Three light barriers beside a linear stage must see where its table is. You are designing the vane that the table carries through them. Heights are from the mounting face, distances outwards from the table's side face.

The table has two M2.5 threads at height 56.3, 11 apart along the travel; its top is at 60 and must stay clear for tools. The stage's body reaches up to 50 and 0.5 out. The barriers' slots are 5 wide and centred 8.5 out, open at the top from 33.5 down to a floor at 26. The closest two beams are 22 apart along the travel, and only one may be covered at a time. Speed is 500 mm/s, with no contact. 200 a year.

The vane has to go out over the body's edge and then down, so it is a Z: laser-cut from 1.2 steel sheet and bent twice, with an inside radius of 1.

The head is 18 wide for the two screws and ends at 59.5, just under the tool face. The arm's underside is at 50.3, above the body. The blade hangs centred in the slots with 1.9 on each side, ample for bending tolerance. Its tip is at 27.5: 6 deep in the slot and 1.5 off the floor.

The blade is 8 wide. That is far less than the 22 between beams, so it never covers two. Each barrier switches when the table is 4 short of its beam, which has to be allowed for when they are set.

S355 keeps its shape if knocked. It is zinc plated.

The part in build123d (millimetres):

```python
"""Flag. Origin: on the table's side face, at the height of the mounting face."""

from build123d import *

WIDTH = 65
HALF = WIDTH / 2
CLEARANCE = {2: 2.4, 2.5: 2.9, 3: 3.4, 4: 4.5, 5: 5.5}
TABLE_W = 64
DUCT_W = 16
DUCT_X = HALF + DUCT_W / 2
FLAG_T, FLAG_R, FLAG_W, FLAG_HEAD_W, FLAG_HEAD_Z = 1.2, 1, 8, 18, (53, 59.5)
FLAG_ARM_Z = 50.3
FLAG_TIP_Z = 27.5
FLAG_SCREW_Y = 5.5
FLAG_SCREW_Z = 56.3
RIGHT = (1, 0, 0)
UNDER = (Align.CENTER, Align.CENTER, Align.MAX)


def rectangle(u0, u1, v0, v1, radius=0):
    return [(u0, v0, radius), (u1, v0, radius), (u1, v1, radius), (u0, v1, radius)]


def outline(corners, plane=Plane.XY):
    """A sketch through corners (u, v, radius)."""
    with BuildSketch(plane) as sketch:
        Polygon(*[corner[:2] for corner in corners], align=None)
        for u, v, radius in corners:
            if radius:
                fillet(sketch.vertices().sort_by_distance((u, v, 0))[0], radius)
    return sketch.sketch


def across(y=0):
    """The plane of a cross-section at y; its sketch is in x and z."""
    return Plane.XZ.offset(-y)


def facing(way, *points):
    """Places at the points, with z pointing that way, out of the work."""
    return [Plane(origin=point, z_dir=way).location for point in points]


def hole(diameter, deep, lead_in=0):
    Cylinder(diameter / 2, deep, align=UNDER, mode=Mode.SUBTRACT)
    if lead_in:
        Cone(diameter / 2, diameter / 2 + lead_in, lead_in, align=UNDER, mode=Mode.SUBTRACT)


FLAG_REACH = DUCT_X + FLAG_T / 2 - TABLE_W / 2  # to the blade's outer face

top, neck, outer = FLAG_ARM_Z + FLAG_T, FLAG_HEAD_Z[0], FLAG_R + FLAG_T
side = [(0, neck, 0), (0, FLAG_ARM_Z, outer), (FLAG_REACH - FLAG_T, FLAG_ARM_Z, FLAG_R), (FLAG_REACH - FLAG_T, FLAG_TIP_Z, 0),
        (FLAG_REACH, FLAG_TIP_Z, 0), (FLAG_REACH, top, outer), (FLAG_T, top, FLAG_R), (FLAG_T, neck, 0)]
with BuildPart() as flag:
    extrude(outline(side, across()), FLAG_W / 2, both=True)
    extrude(outline(rectangle(-FLAG_HEAD_W / 2, FLAG_HEAD_W / 2, *FLAG_HEAD_Z, 1), Plane.YZ), FLAG_T, dir=RIGHT)
    with Locations(*facing(RIGHT, *[(FLAG_T, y, FLAG_SCREW_Z) for y in (-FLAG_SCREW_Y, FLAG_SCREW_Y)])):
        hole(CLEARANCE[2.5], FLAG_T)

result = flag.part
```
